A delivery robot's chassis has a front and a rear pan. Their side walls stop short of each drive wheel, and this part ties them together outside it. Datum: the floor under the drive axle, y along the robot, z up.
- The walls' outer faces are flush. They end at y = −88 and +88.
- Each wall has four M6 threads: y = ±106 and ±136, at z = 54 and 106.
- Carry 1 kN along the robot, pushed or pulled, when an end is struck.
- The wheel comes out sideways through the gap for a new tyre, so the part must come off with hand tools.
- Room: z from 35 to 125; outward 12 mm as far as y = ±142, and 5 mm beyond.
- Damp floors. 240 a year.

The part bridges a 176 mm gap, has to come off, and has little depth outward. A flat plate does all three, so it is laser-cut from 3.04 mm mild steel and zinc-plated against wet floors.

It measures 296 × 76 mm, which leaves 12 mm from every hole's centre to the edge. The corners have 6 mm radii. Eight 6.6 mm holes give the M6 screws some play, since the two pans are separate weldments.

Pulled with 1 kN, the section through two holes, 191 mm², sees 5 MPa. Pushed, the 212 mm between the inner screws would buckle only at about 8 kN. No fold or rib is needed, and the plate fits either side of the robot.

The model, in CadQuery:

```python
"""Side plate. Joins the pans' walls outside a drive wheel, and comes off for a new tyre."""

import cadquery as cq

PLATE = 3.04
DECK_Z = 128  # the casters' height
WALL_TOP = DECK_Z - 10
SIDE_PLATE_END, SIDE_PLATE_Z, SIDE_SCREW_YS, SIDE_SCREW_ZS = 148, 42, (106, 136), (54, 106)  # a plate outside each drive wheel joins the two pans
SIDES = (1, -1)
CLEAR = {3: 3.4, 4: 4.5, 5: 5.5, 6: 6.6, 8: 9}

SIDE_SCREWS = [(j * y, z) for j in SIDES for y in SIDE_SCREW_YS for z in SIDE_SCREW_ZS]

plate = (
    cq.Workplane("YZ")
    .center(0, (SIDE_PLATE_Z + WALL_TOP) / 2)
    .rect(2 * SIDE_PLATE_END, WALL_TOP - SIDE_PLATE_Z)
    .extrude(PLATE / 2, both=True)
    .edges("|X")
    .fillet(6)
    .faces(">X")
    .workplane(origin=(0, 0, 0))
    .pushPoints(SIDE_SCREWS)
    .hole(CLEAR[6])
)

result = plate
```
